A robot's vertical shaft is driven by a rotary screw nut, which this part carries on top of a horseshoe-shaped wall, taken here as z = 0, with 0° toward the arm's nose. The wall runs from 30.3 to 37.4 mm radius and is open at the back for a belt; at 33.7 mm radius it has M3 threads at 0°, ±50° and ±100° and two Ø3 dowels at ±75°, 4 mm proud, while the nut has a Ø42 bearing ring reaching 17 mm below its 4 mm thick Ø54 flange, which takes six M3 × 10 screws on Ø48. The nut pushes up or down with 440 N and sideways with about 300 N and must return to the same axis after service; a cover leaves a circle of Ø75, and the yearly need is 500.

The task is to bridge an open wall and put the nut back on its axis every time. A plain disc does it: Ø74, with a Ø42 bore for the bearing ring, turned from 6061 bar.

Thickness follows from the nut's screws. They are 10 mm long and 4 mm of that is in the flange, so 6 mm, two diameters, enter the plate's threads. At 8 mm the plate holds all of it and the dowels' 4 mm as well.

Position comes from the dowels, not from the screws. Their two holes are reamed to 3.03 mm, a close sliding fit, while the five screw holes are 3.4 mm and only clamp. An upward push of 440 N falls mostly on the two rear screws, with about 170 N each, because the wall is open behind them.

The rim at 37 mm radius just covers the M3 heads, which reach 36.5 mm, and stays clear of the cover. The edges of rim and bore are broken, so that the bearing ring starts easily.

The part in FreeCAD (millimetres):

```python
"""Nut plate, from the top of the wall. Two dowels hold it on the shaft's axis."""

import math

import FreeCAD as App
import Part
from FreeCAD import Vector


def polar(radius, angle):
    return radius * math.cos(math.radians(angle)), radius * math.sin(math.radians(angle))


def bolt_circle(diameter, count):
    return [polar(diameter / 2, 360 * k / count) for k in range(count)]


CLEARANCE = {3: 3.4, 4: 4.5, 5: 5.5, 10: 11}  # ISO 273 medium
LEAD_IN = 0.5
DOWEL_FIT = 3.03
TOWER_HOLES = [polar(33.7, angle) for angle in (-100, -50, 0, 50, 100)]
TOWER_DOWELS = [polar(33.7, angle) for angle in (-75, 75)]
NUT_RING = 42
NUT_FLANGE_HOLES = bolt_circle(48, 6)
NUT_PLATE, NUT_PLATE_HEIGHT = 74, 8


def through(points, diameter, depth):
    return [Part.makeCylinder(diameter / 2, depth, Vector(x, y, 0)) for x, y in points]


top = NUT_PLATE_HEIGHT
plate = Part.makeCylinder(NUT_PLATE / 2, top).cut(Part.makeCylinder(NUT_RING / 2, top))
plate = plate.makeChamfer(LEAD_IN, [e for e in plate.Edges if isinstance(e.Curve, Part.Circle)])
plate = plate.cut(
    through(TOWER_HOLES, CLEARANCE[3], top)
    + through(TOWER_DOWELS, DOWEL_FIT, top)
    + through(NUT_FLANGE_HOLES, 3, top)
)

result = plate
Part.show(result)
```
